Under the circling head of a mixer, a 608 bearing (22 mm outside, outer ring about 19 mm inside) sits in a plastic carrier. We need the piece that holds the bearing in from below and also takes the link that stops the carrier from spinning.

Take the bearing's axis and lower face as datum. The carrier's flange starts 0.15 mm above that face, and its top lies 3 mm above it. Three M3 x 6 screws come down through it at 17.5 mm radius, 60°, 180° and 300° from the arm's direction. The link's pivot is a shoulder screw with M4 x 5 thread, 47 mm from the axis; the link is 10 mm wide and lies on top.

A 16 mm crank neck spins through the middle. Screw heads circle below, 3.85 mm under the datum. Loads: about 10 N sideways at the pivot, reversing 50 times a second, and up to 32 N upward when the head is pulled off. Yearly need: 3,000.

Both jobs lie in one plane, so one flat plate does them: S235 steel, 3 mm, laser cut and zinc plated. At 3 mm it stays 0.85 mm above the screw heads that circle beneath.

The central hole is 19 mm. It bears on the outer 1.5 mm of the bearing, which is the outer ring only, and leaves 1.5 mm round the spinning neck. Because the flange stands 0.15 mm off, the three screws pull the plate hard against the ring.

Three lobes carry tapped M3 holes, so no nuts are needed in a place no spanner reaches. The arm is 10 mm wide, like the link, and ends in a tapped M4 hole at 47 mm. With 10 N at its end, the arm sees under 10 MPa in bending. Fillets of 1.5 mm where it leaves the ring ease the reversing load. The small holes are drilled after cutting, for clean threads.

The part in FreeCAD (millimetres):

```python
"""Retainer. Clamps the bearing in the carrier; its arm takes the link, or strap.

The plate's underside is at z = 0; the brief's datum, the bearing's lower face, is at z = 3.
"""

import math
import FreeCAD as App
import Part
from FreeCAD import Vector

BEARING_D = 22
RETAINER_T = 3
CUP_R = 13.5
BOLT_R = 17.5
CARRIER_HOLES = [(BOLT_R * math.cos(math.radians(a)), BOLT_R * math.sin(math.radians(a))) for a in (60, 180, 300)]
ARM = 47
STRAP_W = 10


def tab(start, end, width):
    """Plate along +x from start, with a round tip centred at end."""
    r = width / 2
    outline = Part.Wire([
        Part.makeLine(Vector(start, -r, 0), Vector(end, -r, 0)),
        Part.Arc(Vector(end, -r, 0), Vector(end + r, 0, 0), Vector(end, r, 0)).toShape(),
        Part.makeLine(Vector(end, r, 0), Vector(start, r, 0)),
        Part.makeLine(Vector(start, r, 0), Vector(start, -r, 0)),
    ])
    return Part.Face(outline).extrude(Vector(0, 0, RETAINER_T))


def lobes():
    lobe = tab(BOLT_R - 6, BOLT_R, 8)
    disc = Part.makeCylinder(CUP_R + 1, RETAINER_T)
    return disc.multiFuse([lobe.rotated(Vector(0, 0, 0), Vector(0, 0, 1), a) for a in (60, 180, 300)])


retainer = lobes().fuse(tab(0, ARM, STRAP_W)).removeSplitter()

# upright edges where the lobes and the arm meet the disc
corners = []
for e in retainer.Edges:
    c = e.CenterOfMass
    if abs(c.z - RETAINER_T / 2) < 0.01 and abs(math.hypot(c.x, c.y) - CUP_R - 1) < 0.01 and abs(c.y) > 1:
        corners.append(e)
retainer = retainer.makeFillet(1.5, corners)

holes = [Part.makeCylinder(BEARING_D / 2 - 1.5, RETAINER_T)]
holes += [Part.makeCylinder(1.5, RETAINER_T, Vector(x, y, 0)) for x, y in CARRIER_HOLES]
holes.append(Part.makeCylinder(2, RETAINER_T, Vector(ARM, 0, 0)))
retainer = retainer.cut(holes)

result = retainer
Part.show(result)
```
